- Carries the drive for a robot's tool rotation across the wrist, from a belt pulley to a mitre gear.
- Positions along the shaft, from the tool's axis:
  - mitre gear, 15 mm bore, 14 to 34 mm
  - ball bearings, 15 × 32 × 9 mm, at 35 to 44 and 72 to 81 mm; inner rings 20.6 mm across outside
  - pulley, 15 mm bore, 82 to 108 mm
- Shims 1 mm thick fill the gaps beside gear and pulley.
- Gear and pulley have 5 mm keyways, for keys 14 mm long.
- Between the bearings the shaft runs in a fixed sleeve of 28 mm bore.
- 3000 rpm, reversing; 3.6 N m peak. The mitre gear also pushes along the shaft, and its mesh must not shift.
- One per robot, 200 a year.

The mitre gear's mesh depends on where the shaft sits lengthwise, so the shaft needs firm shoulders. I leave it 19 mm thick between the bearings, over 28 mm. Both inner rings butt against that collar, which is smaller than their 20.6 mm outside and has 4.5 mm of room in the sleeve.

Outside the collar both ends are 15 mm, the bore of gear, bearings and pulley alike. The shaft ends flush with gear and pulley, 94 mm long in all.

Strength is no problem: with 12 mm left under a key seat, 3.6 N m gives about 11 MPa. I use 42CrMo4, bought quenched and tempered, so nothing needs hardening after machining. The shaft is turned from both ends in a collet.

The two key seats are 14 × 5 mm and 3 mm deep, centred in the gear and in the pulley. Both face the same way, so they can be milled in one clamping.

The model, in build123d:

```python
"""Cross shaft."""

import math
from collections import namedtuple
from build123d import *

STOCK = 3  # on cast faces that are machined
LEAD = 0.5  # lead-in chamfer
PITCH = {3: 0.5, 4: 0.7, 5: 0.8, 6: 1, 8: 1.25, 10: 1.5, 12: 1.75, 16: 1.5, 20: 1.5, 32: 1.5}  # fine from M16 on
SHAFT_D, KEY, KEY_LENGTH, KEY_SEAT = 15, 5, 14, 3  # wrist shafts with DIN 6885 keys
PULLEY_LENGTH = 26
MITRE_BACK = 34
MITRE_FRONT = 14
SHIM_T = 1
SHAFT_BEARING = (15, 32, 9)
PULLEY_Y = 82
CUT = Mode.SUBTRACT
Bore = namedtuple("Bore", "name plane d depth inner")  # a round seat with a lead-in; inner: the cored opening
Spot = namedtuple("Spot", "name plane d over inner", defaults=(2 * STOCK, 0))  # a round face, cleared from over
Pad = namedtuple("Pad", "name plane length width corner over", defaults=(2 * STOCK,))  # an oblong face
Rim = namedtuple("Rim", "name plane circles band over", defaults=(2 * STOCK,))  # a joint face inside an outline


def outline(corners, plane):
    """A closed sketch. A corner (u, v, r) is rounded by r, or chamfered by -r."""
    with BuildSketch(plane) as sketch:
        Polygon(*[c[:2] for c in corners], align=None)
        for u, v, r in (c for c in corners if len(c) > 2):
            (fillet if r > 0 else chamfer)(sketch.vertices().sort_by_distance((u, v, 0))[0], abs(r))
    return sketch.sketch


def wrapped_arcs(circles):
    """Start, middle and end of each arc of a band wrapped anticlockwise round circles (u, v, r)."""
    normals = [math.atan2(b[1] - a[1], b[0] - a[0]) - math.acos((a[2] - b[2]) / math.dist(a[:2], b[:2]))
               for a, b in zip(circles, circles[1:] + circles[:1])]
    sweeps = [(normals[k - 1], (normals[k] - normals[k - 1]) % math.tau) for k in range(len(circles))]
    return [[(u + r * math.cos(start + f * sweep), v + r * math.sin(start + f * sweep)) for f in (0, 0.5, 1)]
            for (u, v, r), (start, sweep) in zip(circles, sweeps)]


def wrapped(circles, plane):
    """A sketch of arcs and their common tangents."""
    arcs = wrapped_arcs(circles)
    with BuildSketch(plane) as sketch:
        with BuildLine():
            for arc, following in zip(arcs, arcs[1:] + arcs[:1]):
                ThreePointArc(*arc)
                Line(arc[2], following[0])
        make_face()
    return sketch.sketch


def oblong(plane, length, width, corner):
    with BuildSketch(plane) as sketch:
        SlotOverall(length, width) if 2 * corner >= width else RectangleRounded(length, width, corner)
    return sketch.sketch


def turned(profile, plane=Plane.XY, mode=Mode.ADD):
    """Revolves a half section of (radius, height) corners about the plane's normal."""
    revolve(outline(profile, Plane(plane.origin, plane.x_dir, -plane.y_dir)), Axis(plane.origin, plane.z_dir), mode=mode)


def sleeve(outer, inner, start, end, plane=Plane.XY, mode=Mode.ADD):
    turned([(inner / 2, start), (outer / 2, start), (outer / 2, end), (inner / 2, end)], plane, mode)


def spots_of(holes, lift=0):
    return [holes.plane.location * Pos(u, v, lift) for u, v in holes.spots]


def core_of(holes):
    """Diameter and full depth of the drill that opens these holes."""
    if holes.kind == "tap":
        pitch = holes.fine or PITCH[holes.d]
        return round(holes.d - pitch + 0.01, 1), holes.depth + 2.5 * pitch
    return (holes.d - 0.2, holes.depth + 0.5) if holes.kind == "ream" else (holes.d, holes.depth)


def drill(holes):
    core, deep = core_of(holes)
    mouth = [(0, 0), (holes.d / 2 + holes.lead, 0), (holes.d / 2, -holes.lead)] if holes.lead else [(0, 0), (holes.d / 2, 0)]
    if holes.sink:
        mouth = [(0, 0), (holes.sink[0] / 2, 0), (holes.sink[0] / 2, -holes.sink[1]), (holes.d / 2, -holes.sink[1])]
    step = [(holes.d / 2, -holes.depth), (core / 2, -holes.depth)] if core < holes.d else []
    with BuildPart(mode=Mode.PRIVATE) as tool:
        turned(mouth + step + [(core / 2, -deep), (0, -deep - holes.point * core)])
    with Locations(*spots_of(holes)):
        add(tool.part, mode=CUT)


def machine(*features):
    """Cuts the features from the part that is being built."""
    for f in features:
        if isinstance(f, Bore):
            turned([(f.inner / 2, 0), (f.d / 2 + LEAD, 0), (f.d / 2, -LEAD), (f.d / 2, -f.depth), (f.inner / 2, -f.depth)], f.plane, CUT)
        elif isinstance(f, Spot):
            sleeve(f.d, f.inner, 0, f.over, f.plane, CUT)
        elif isinstance(f, Pad):
            extrude(oblong(f.plane, f.length, f.width, f.corner), f.over, f.plane.z_dir, mode=CUT)
        elif isinstance(f, Rim):
            extrude(wrapped(f.circles, f.plane), f.over, f.plane.z_dir, mode=CUT)
        else:
            drill(f)


INNER_BEARING_Y, OUTER_BEARING_Y = MITRE_BACK + SHIM_T, PULLEY_Y - SHIM_T - SHAFT_BEARING[2]


def key_seat(z, r=SHAFT_D / 2):
    return Pad("key seat", Plane((r - KEY_SEAT, 0, z), (0, 0, 1), (1, 0, 0)), KEY_LENGTH, KEY, KEY / 2, KEY_SEAT + 1)


MITRE_KEY_AT, PULLEY_KEY_AT, PULLEY_END = (MITRE_FRONT + MITRE_BACK) / 2, PULLEY_Y + PULLEY_LENGTH / 2, PULLEY_Y + PULLEY_LENGTH
CROSS_SECTION = [(SHAFT_D / 2, MITRE_FRONT, -LEAD), (SHAFT_D / 2, INNER_BEARING_Y + SHAFT_BEARING[2]), (9.5, INNER_BEARING_Y + SHAFT_BEARING[2]),
                 (9.5, OUTER_BEARING_Y), (SHAFT_D / 2, OUTER_BEARING_Y), (SHAFT_D / 2, PULLEY_END, -LEAD)]
CROSS_KEY_SEATS = [key_seat(MITRE_KEY_AT), key_seat(PULLEY_KEY_AT)]

with BuildPart() as shaft:
    turned([(0, MITRE_FRONT), *CROSS_SECTION, (0, PULLEY_END)])
    machine(*CROSS_KEY_SEATS)

result = shaft.part
```
